We need a guard ring for the mouth of a steel tower, to keep copper chips off the feed thread inside. It also serves as the end stop for the feed.

Take the tower's top face as datum. The mouth is 25.0 mm in diameter with a 0.5 mm chamfer. From 1.2 to 3.2 mm below the face it widens to 26.1 mm, and there it ends on a floor. The top face is flat out to 28.5 mm.

A 22 mm threaded sleeve turns and slides through the middle. Its 29 mm flange must come to rest 2.5 mm above the datum. If someone winds it down hard with no work in the tool, it presses with about 1.8 kN.

The ring must go in by hand or with a light press, without tools or glue, and stay there. It meets oil, dust and damp. 8,000 a year.

The ring has to snap in, clear a turning thread and take a hard stop. Acetal does all three: it is springy, slides on steel and does not mind oil.

A bead of 25.8 mm passes the 25.0 mm mouth, so it is squeezed by 0.4 mm on the radius, about 3%. It has a long lead-in below and a square catch above, with 0.25 mm of play under the tower's lip. The skirt ends 0.2 mm above the floor, so that the flange seats first.

The bore of 22.8 mm leaves 0.4 mm all round the thread. The flange is 27.5 mm wide and 2.5 mm high. It rests on the tower only outside the chamfer, on about 63 mm², so 1.8 kN gives about 29 MPa, which acetal bears.

It is injection moulded. Two slides form the neck behind the bead.

The part in CadQuery (millimetres):

```python
"""Collar."""

import cadquery as cq

COLLAR_D, COLLAR_H, COLLAR_BORE = 27.5, 2.5, 22.8
SKIRT_D = 25
SKIRT_L = 3.2
BEAD = 0.45
SNAP_W = 2

r, catch, end = SKIRT_D / 2 - 0.05, SNAP_W - SKIRT_L - 0.25, 0.2 - SKIRT_L

result = (
    cq.Workplane("XZ")
    .polyline([
        (COLLAR_BORE / 2, end),
        (r - 0.1, end),
        (r + BEAD, catch - 0.3),
        (r + BEAD, catch),
        (r, catch),
        (r, 0),
        (COLLAR_D / 2, 0),
        (COLLAR_D / 2 - 0.05, COLLAR_H),
        (COLLAR_BORE / 2 + 0.1, COLLAR_H),
    ])
    .close()
    .revolve(360, (0, 0, 0), (0, 1, 0))
    .faces(">Z").edges(cq.selectors.RadiusNthSelector(-1)).fillet(0.6)
    .faces(">Z").edges(cq.selectors.RadiusNthSelector(0)).fillet(0.4)
)
```
